Behind a vehicle's lift a fork travels 100 mm up and down, and this part keeps fingers away from the carriage and screw in front of it at every height. With the front face of the fork's upright as datum and heights from the floor, the upright is 170 mm wide, 5 mm thick and has its lower edge at 111 to 211 mm; the carriage, 152 mm wide, stays 5 mm in front up to a step and touches the fork above it, the step being at 218 mm at its lowest; an 8 mm base plate at 165 to 173 mm has a notch 185 mm wide and ends 15 mm behind; and a fixed block, 74 mm wide with its underside at 114 mm, ends 5.5 mm in front. Ten are made a year, for dry rooms.

Only 5 mm is free between fork and carriage, so the shield is 2 mm sheet in the middle of it, with 1.5 mm on each side.

The height of the wall follows from the two ends of travel. It must overlap the raised fork's edge at 211 mm and stay under the lowered carriage's step at 218 mm, so it ends at 214 mm. Above that, two side strips run up to 312 mm, 3 mm outside the carriage, and cover its edges.

Wings turn back beside the fork, 5 mm from it, and make a smooth trough with no gap for a finger at the fork's sides. Their outer faces stand 0.5 mm inside the base plate's notch.

A floor 176 mm wide turns forward under the fixed block, and two tabs turn outward onto the base plate's rear edge. Two M4 screws hold the floor, and one holds each tab.

A foot under the fixed block alone wouldn't keep fingers out from below. On each side of the block the shield would be open at 116 mm, only 34 mm under the lowered carriage, and with the fork up a finger could reach in behind the wall and be caught as the carriage comes down. So the floor reaches to 13 mm in front of the datum and, over the middle 114 mm of its width, to 34 mm in front. That leaves 1 mm to the lift's back plate, which ends 35 mm in front, and 1 mm to each of the two arms that stand 116 mm apart behind that plate.

The floor alone isn't enough. Outside the arms swing the two cheeks of the rear wheels' frame, 162.6 mm over both, and a finger could still come up outside them and reach in over the floor's end. So a 2 mm side plate is welded upright at each end of the floor and to the wall, flush with the floor's end, up to 170 mm. It stands 4.7 mm outside the cheek and 4.5 mm inside the base plate's notch, too little for a finger.

If the side plates ended 34 mm in front of the datum, as the floor does, 16 mm would stay open between them and the rear axle's beam, and a finger could hook in there over the cheek, whose top is at 150 mm. So they run on to 44 mm in front, 6 mm from the beam and 1.5 mm from the end of the base plate's notch. There they pass under the shoulders of the lift's back plate with 1.3 mm to spare. A finger outside them would have to bend forward over the beam and back again to get in.

I have it laser-cut, bent and TIG-welded from 5052, which folds without cracking and welds well, and powder-coated.

The model, in FreeCAD:

```python
"""Lift shield. The smooth trough that the fork runs in: it shuts off carriage and screw from behind when the fork is up, and from below by its floor and two side plates.

x runs across from the middle, y to the rear and z up from the floor. The front face of the fork's upright, the datum, is at y = FORK_Y = 210."""

import math

import FreeCAD as App
import Part
from FreeCAD import Vector

SHEET = 2
SHEET_R = 2
CLEAR = {3: 3.4, 4: 4.5, 5: 5.5, 6: 6.6, 8: 9}
BASE_Z = (165, 173)
BASE_EAR = (92, 225)
FORK_Y = 210
CARRIAGE_HALF = 76
CARRIAGE_Z = (150, 290)
CARRIAGE_STEP_Y = 205
SHIELD_Y, SHIELD_Z, SHIELD_SCREW, SHIELD_TAB_SCREW = (CARRIAGE_STEP_Y + FORK_Y) / 2, (214, 312), (16, 195), (101, sum(BASE_Z) / 2)
STOP_H = 20
FOOT_Z = (114, CARRIAGE_Z[0] - STOP_H)
FLOOR, FLOOR_MIDDLE = (88, 197), (57, 176)  # half width and front edge; the middle runs on between the arms
SIDE_PLATE = (166, 170)  # front edge and top: it passes under the back plate's shoulder
X = Vector(1, 0, 0)
Y = Vector(0, 1, 0)
UP = Vector(0, 0, 1)
SIDES = (1, -1)


def shape(corners):
    """A face through square corners (point, radius), the last of them sharp."""
    edges = []
    end = corners[-1][0]
    for k, (p, r) in enumerate(corners):
        if r:
            after = corners[(k + 1) % len(corners)][0]
            a = p + (corners[k - 1][0] - p).normalize() * r
            b = p + (after - p).normalize() * r
            middle = p + (a + b - p * 2) * (1 - math.sqrt(0.5))
            edges.append(Part.LineSegment(end, a).toShape())
            edges.append(Part.Arc(a, middle, b).toShape())
            end = b
        else:
            edges.append(Part.LineSegment(end, p).toShape())
            end = p
    return Part.Face(Part.Wire(edges))


def bent(points, normal, t, r):
    """The section of a sheet with square bends, from the corners of its middle line."""
    ways = [(b - a).normalize() for a, b in zip(points, points[1:])]
    sides = []
    for side in SIDES:
        normals = [normal.cross(w) * side for w in ways]
        corners = [(points[0] + normals[0] * (t / 2), 0)]
        for k in range(1, len(points) - 1):
            inside = ways[k - 1].cross(ways[k]).dot(normal) * side > 0
            corners.append((points[k] + (normals[k - 1] + normals[k]) * (t / 2), r if inside else r + t))
        corners.append((points[-1] + normals[-1] * (t / 2), 0))
        sides.append(corners)
    return shape(sides[0] + sides[1][::-1])


x, back, foot, bend = BASE_EAR[0] - SHEET / 2, BASE_EAR[1] + SHEET / 2, FOOT_Z[0] - SHEET / 2, FOOT_Z[0] + SHEET_R
(sill, top), (tab_x, tab_z) = SHIELD_Z, SHIELD_TAB_SCREW

wall_line = [
    Vector(x, BASE_EAR[1] - SHEET_R, bend),
    Vector(x, SHIELD_Y, bend),
    Vector(-x, SHIELD_Y, bend),
    Vector(-x, BASE_EAR[1] - SHEET_R, bend),
]
wall = bent(wall_line, UP, SHEET, SHEET_R).extrude(UP * (top - bend))

floor_line = [
    Vector(-FLOOR[0], SHIELD_Y, bend + 5),
    Vector(-FLOOR[0], SHIELD_Y, foot),
    Vector(-FLOOR[0], FLOOR[1], foot),
]
floor = bent(floor_line, X, SHEET, SHEET_R).extrude(X * (2 * FLOOR[0]))
floor_middle = Part.makeBox(
    2 * FLOOR_MIDDLE[0], FLOOR[1] - FLOOR_MIDDLE[1], SHEET,
    Vector(-FLOOR_MIDDLE[0], FLOOR_MIDDLE[1], FOOT_Z[0] - SHEET),
)

sheets = [floor, floor_middle]
for s in SIDES:
    tab_line = [
        Vector(s * x, back - 8, tab_z - 10),
        Vector(s * x, back, tab_z - 10),
        Vector(s * (tab_x + 7), back, tab_z - 10),
    ]
    sheets.append(bent(tab_line, UP, SHEET, SHEET_R).extrude(UP * 20))
    side_plate = Part.makeBox(
        SHEET, SHIELD_Y - SIDE_PLATE[0], SIDE_PLATE[1] - FOOT_Z[0],
        Vector(s * (FLOOR[0] - SHEET / 2) - SHEET / 2, SIDE_PLATE[0], FOOT_Z[0]),
    )  # welded to floor and wall
    sheets.append(side_plate)
part = wall.multiFuse(sheets).removeSplitter()

half = CARRIAGE_HALF + 3
window = shape([
    (Vector(half, SHIELD_Y - SHEET, sill), 3),
    (Vector(-half, SHIELD_Y - SHEET, sill), 3),
    (Vector(-half, SHIELD_Y - SHEET, top + 1), 0),
    (Vector(half, SHIELD_Y - SHEET, top + 1), 0),
]).extrude(Y * (2 * SHEET))
part = part.cut(window)

for s in SIDES:
    part = part.cut(Part.makeCylinder(CLEAR[4] / 2, SHEET, Vector(s * SHIELD_SCREW[0], SHIELD_SCREW[1], FOOT_Z[0] - SHEET), UP))
    part = part.cut(Part.makeCylinder(CLEAR[4] / 2, SHEET, Vector(s * tab_x, BASE_EAR[1], tab_z), Y))

result = part.removeSplitter()
Part.show(result)
```
